Each side of a toy robot's head gets a round blue button shape as an ear. The head itself is white. It's only decoration, but children will press it and pull at it, and it mustn't come off.

The head is made of two halves that close round the ear, so the piece can be laid in before closing. Take the ear's axis and the inner face of the head's wall as datum:
- The opening in the wall is 16.6 mm across, and the wall is about 1.5 mm thick.
- Behind the inner face there is a gap of 1.25 mm, then ribs.
- In that gap there is room for 19.8 mm diameter.

The ear should stand clearly out of the head, by about 5 mm, with no edge to catch a fingernail. Two go on each robot, so 400,000 a year.

Since the head closes round it, the ear can hold itself with a flange and needs neither glue nor screws. The flange is 18.6 mm across and 1.05 mm thick, and fits the 1.25 mm gap. It overlaps the opening by 1 mm all round, so a pull loads the head's wall.

The visible part is 16.4 mm across, 0.1 mm clear of the opening on each side. It rises as a smooth dome 4.8 mm high. That leaves no edge for a fingernail, but at the rim its sides stand at 61° to the wall, so fingers can still pinch it. It is the flange that must take the pull.

It is injection moulded in ABS and sprayed blue before assembly, which avoids masking the white head. A solid dome would sink as it cools, so it is hollow from behind with a wall of about 1.3 mm. As a body of revolution it fits either side at any angle.

The model, in CadQuery:

```python
"""Ear dome. Its axis is z, pointing out of the head. z = 0 is the dome's rim, at the outside of the head's wall; the wall's inner face lies at z = -1.55."""

import cadquery as cq

EAR_R = 8.2
EAR_HIGH = 4.8
EAR_FLANGE = (-2.65, -1.6)

wall, (foot, flange) = 1.3, EAR_FLANGE
result = (
    cq.Workplane("XZ")
    .moveTo(EAR_R, 0)
    .radiusArc((0, EAR_HIGH), -(EAR_R ** 2 + EAR_HIGH ** 2) / 2 / EAR_HIGH)
    .lineTo(0, EAR_HIGH - wall)
    .radiusArc((EAR_R - wall, -0.4), EAR_R - 0.3)
    .lineTo(EAR_R - wall + 0.05, foot)
    .lineTo(EAR_R + 1.1, foot)
    .lineTo(EAR_R + 1.1, flange)
    .lineTo(EAR_R, flange)
    .close()
    .revolve(360, (0, 0, 0), (0, 1, 0))
)
```
